Two trestles carry the bearings of a turning drum. This leg joins a trestle's cross beam to the base.

Requirements, from the trestle's centre plane and the top of the base rail:
- The foot rests on the flat rail, its outer edge 322 mm out. The rail's edge is at 330 mm.
- The beam is a steel channel 100 mm wide, 50 mm deep and 5 mm thick, open downward. Its top is 500 mm up, and its upper end corner is 188 mm out.
- The beam's end is cut 37.5° off square, sloping inward from that corner.
- The leg takes up to 0.8 kN downward, with shocks from falling balls.
- The joints are permanent, and the surroundings are wet and gritty.
- Yearly need: 600.

From the foot at 322 mm to the beam's corner at 188 mm, over a height of 500 mm, the leg leans 15°. Its outer face is therefore 518 mm long.

I use the beam's own section, a 100 x 50 x 5 mm channel in S235, with the web outward. At the top, web then meets web and flange meets flange along one mitre. This end is cut at 37.5°, the same as the beam's, so the two faces match. The foot is cut at 15° and sits flat on the rail, with 8 mm of rail left outside it for a weld.

Strength doesn't set the section: 0.8 kN on 950 mm² is under 1 MPa of compression. The lean adds bending of at most 0.8 kN x 134 mm = 107 N m, which on a section modulus of 6300 mm³ is 17 MPa, and S235 yields at 235 MPa. The joints set the section. Both ends are single plane saw cuts, and the leg is welded in place and then painted.

CAD program (CadQuery, mm):

```python
"""Leg, drawn without its lean.

The origin is the middle of the foot's outer edge, 322 mm out from the trestle's centre plane.
Z runs up the outer face and Y points inward. BEAM_Z counts from the rail's underside, 50 mm below its top.
"""

from math import cos, radians, tan
import cadquery as cq

CHANNEL = CHANNEL_W, CHANNEL_H, CHANNEL_T = 100, 50, 5  # rolled channel without its root radii
BEAM_Z = 550
LEG_LEAN = 15
MITRE = (90 - LEG_LEAN) / 2
LEG_L = (BEAM_Z - CHANNEL_H) / cos(radians(LEG_LEAN))
length = LEG_L
start = LEG_LEAN
end = -MITRE
size = CHANNEL

w, h, t = size
p = (
    cq.Workplane("YZ")
    .polyline([(0, 0), (h, h * tan(radians(start))), (h, length + h * tan(radians(end))), (0, length)])
    .close()
    .extrude(w / 2, both=True)
)
channel_inside = cq.Workplane("XY", origin=(0, t, 0)).box(
    w - 2 * t, h, length + h, centered=(True, False, False)
)

result = p.cut(channel_inside)
```
